Each jaw of a stone gripper hangs from four roller blocks by a welded sleeve, and this is the sleeve's upper plate. From the sleeve's middle, with x outward, the blocks stand below it in pairs at x = −99 and 69, y = ±36, each with four M8 threads on a 50 mm square and a steel body 90 mm long; the sleeve's 12.7 mm side walls have their outer faces at y = ±87.3 and end at x = 113. At full grip the inner pair is pressed and the outer pair pulled with 53 kN; 80 are needed a year.

The plate works as a short bridge between the side walls, loaded by the blocks. Half of 53 kN acts 39 mm from each wall, which makes 1.03 kN m. A strip as long as a block, less two screw holes, is 72 mm wide. At 19.05 mm thick it sees 237 MPa, so the plate is S355. At 12.7 mm it would see over 500 MPa and yield.

Width is 190.5 mm, which leaves an 8 mm ledge outside each wall for the fillet weld. The inner end reaches to x = −138, 25 mm further than a symmetrical plate would, to cover the inner blocks' screws.

Sixteen 9 mm clearance holes let the M8 screws go in from above. The plate is laser-cut.

CAD program (build123d, mm):

```python
"""Sleeve top."""

from collections import namedtuple
from build123d import *

def grid(a, b):
    return [(i * a / 2, j * b / 2) for i in (-1, 1) for j in (-1, 1)]


T19 = 19.05
CLEAR = {4: 4.5, 5: 5.5, 6: 6.6, 8: 9, 10: 11, 12: 13.5, 16: 17.5, 20: 22}  # ISO 273, medium
Guide = namedtuple("Guide", "rail_w rail_h screw sink_d sink_depth block_w block_l height gap across along tap tap_depth")
RG35 = Guide(34, 30, 8, 14, 12, 70, 125, 44, 6, 50, 50, 8, 10)  # size 35 roller rail, low narrow block
JAW_RAIL_Y = 36
SLEEVE_X, SLEEVE_L, SLEEVE_W, SLEEVE_PEAK = 828, 226, 190.5, 25  # the top plate reaches further inward
JAW_BLOCKS = (729, 897)
CUT = Mode.SUBTRACT


def both(size):
    return (-size / 2, size / 2)


def holes(points, d):
    with Locations(*points):
        Circle(d / 2, mode=CUT)


def panel(xs, ys, r=0, mode=Mode.ADD):
    with Locations((sum(xs) / 2, sum(ys) / 2)):
        if r:
            RectangleRounded(abs(xs[1] - xs[0]), abs(ys[1] - ys[0]), r, mode=mode)
        else:
            Rectangle(abs(xs[1] - xs[0]), abs(ys[1] - ys[0]), mode=mode)


def block_screws(guide, x=0, y=0, across=False):
    """The four screws of a block at x, y, whose rail runs along x, or across it."""
    pattern = grid(guide.across, guide.along) if across else grid(guide.along, guide.across)
    return [(x + a, y + b) for a, b in pattern]


def jaw_block_screws(x):
    return [screw for y in both(2 * JAW_RAIL_Y) for screw in block_screws(RG35, x, y)]


with BuildPart() as plate:
    with BuildSketch():
        panel((-SLEEVE_L / 2 - SLEEVE_PEAK, SLEEVE_L / 2), both(SLEEVE_W), 4)
        for x in JAW_BLOCKS:
            holes(jaw_block_screws(x - SLEEVE_X), CLEAR[RG35.tap])
    extrude(amount=T19)

result = plate.part
```
